- Level floor at the foot of a fixed forklift mast; two lift cylinders stand on it.
- Datum: x from the mast's centre line, y from the truck's steering axis.
- Cylinders: 60 mm in diameter at (±400, 955), each held by a central M12 bolt from below and pressing down with up to 22.3 kN.
- Below: a bent tie, 15 mm thick. Back face y 850, flanks' inner faces x ±455, outer corners R75, ends y 1,045.
- Mast rails: backs x ±455, rear faces y 1,012, flange tips x ±400.
- A fixed post, 60 mm wide, passes through from y 900 to 950.
- The moving mast passes from y 987 forward within x ±366, and its rails from y 1,012 forward within x ±395; its rollers and block, 231 mm wide, from y 910 forward.
- M6 points: pipe tee (210 and 310, 880); scanner below (-280 and -160, 928).
- Yearly need: 60.

The deck must carry the cylinders and stay clear of everything that slides past. A 20 mm S355 plate does both. If only the tie's flank held it, 22.3 kN at 55 mm would bend a strip 130 mm wide to 142 MPa; the rail and the tie's back relieve that.

Laser cutting gives the outline in one pass. The back corners repeat the tie's R75, and the sides overhang its flanks by 5 mm for a fillet weld. Horns reach round the rails to y 1,045.

Between the rails the front edge stops at y 983, 4 mm from the moving mast. Only from x ±370 out to ±400 does it run on to y 996, to support the cylinders' full width; that is 16 mm short of the moving rails. A slot 244 mm wide, open to the front from y 905, passes the roller block with over 6 mm each side. Behind it a notch 5 mm deep and 60 mm wide locates the post for welding.

CAD program (CadQuery, mm):

```python
"""Foot deck."""

import cadquery as cq

SIDES = (-1, 1)
CLEAR = {3: 3.4, 4: 4.5, 5: 5.5, 6: 6.6, 8: 9, 10: 11, 12: 13.5, 16: 17.5, 20: 22}
RAIL_Y = (1012, 1162)
RAIL_W = 55
OUTER_X = 455
TIE_T = 15
TIE_LAP = 1045
FOOT_BACK = 850
FOOT_R = 60
FOOT_DECK_Z = (275, 295)
DECK_RIM = 20
DECK_FRONT, MAST_GAP = 996, 4
POST_W = 60
POST_Y = (900, 950)
POST_SEAT = 5
ROLLER_BLOCK = (230, 100)
INNER_TIE_Y = (987, RAIL_Y[0])
INNER_TIE_X = 366
RAM_X = 400
RAM_Y = 955
TEE_AT = (260, 880)
SCANNER_X = -220
SCANNER_Y = 928
SCANNER_W = 100


def mid(span):
    return (span[0] + span[1]) / 2


def size(span):
    return span[1] - span[0]


RAMS = [(s * RAM_X, RAM_Y) for s in SIDES]
TEE_HOLES = [(TEE_AT[0] + s * 50, TEE_AT[1]) for s in SIDES]
SCANNER_HOLES = [(SCANNER_X + s * (SCANNER_W + 20) / 2, SCANNER_Y) for s in SIDES]


def mast_deck(back, end, radius, span):
    """A level plate that follows its tie round the outer rails, and leaves the inner mast free to pass."""
    edge, inner, ties = OUTER_X + DECK_RIM, OUTER_X - RAIL_W, INNER_TIE_X + MAST_GAP
    tie_back = INNER_TIE_Y[0] - MAST_GAP
    half = [(edge, back), (edge, end), (OUTER_X, end), (OUTER_X, RAIL_Y[0]), (inner, RAIL_Y[0]),
            (inner, DECK_FRONT), (ties, DECK_FRONT), (ties, tie_back)]
    plate = (
        cq.Workplane("XY")
        .polyline(half + [(-x, y) for x, y in reversed(half)])
        .close()
        .extrude(size(span) / 2, both=True)
    )
    for x, y, r in ((edge, back, radius), (edge, end, 6), (inner, DECK_FRONT, 12), (ties, tie_back, 6)):
        plate = (
            plate.edges("|Z")
            .filter(lambda e: abs(abs(e.Center().x) - x) < 0.01 and abs(e.Center().y - y) < 0.01)
            .fillet(r)
        )
    return plate


def post_seat():
    return cq.Workplane("XY").box(POST_W, size(POST_Y), 50).translate((0, mid(POST_Y), 0))


def roller_way():
    """The post's seat, and the gap through which the inner mast's side rollers pass."""
    gap = (POST_Y[0] + POST_SEAT, RAIL_Y[1])
    way = (
        cq.Workplane("XY")
        .box(ROLLER_BLOCK[0] + 14, size(gap), 50)
        .edges("|Z")
        .fillet(10)
        .translate((0, mid(gap), 0))
    )
    return way.union(post_seat())


deck = (
    mast_deck(FOOT_BACK, TIE_LAP, FOOT_R + TIE_T, FOOT_DECK_Z)
    .cut(roller_way())
    .faces(">Z")
    .workplane(origin=(0, 0, 0))
    .pushPoints(RAMS)
    .hole(CLEAR[12])
    .faces(">Z")
    .workplane(origin=(0, 0, 0))
    .pushPoints(TEE_HOLES + SCANNER_HOLES)
    .hole(6)
)

result = deck
```
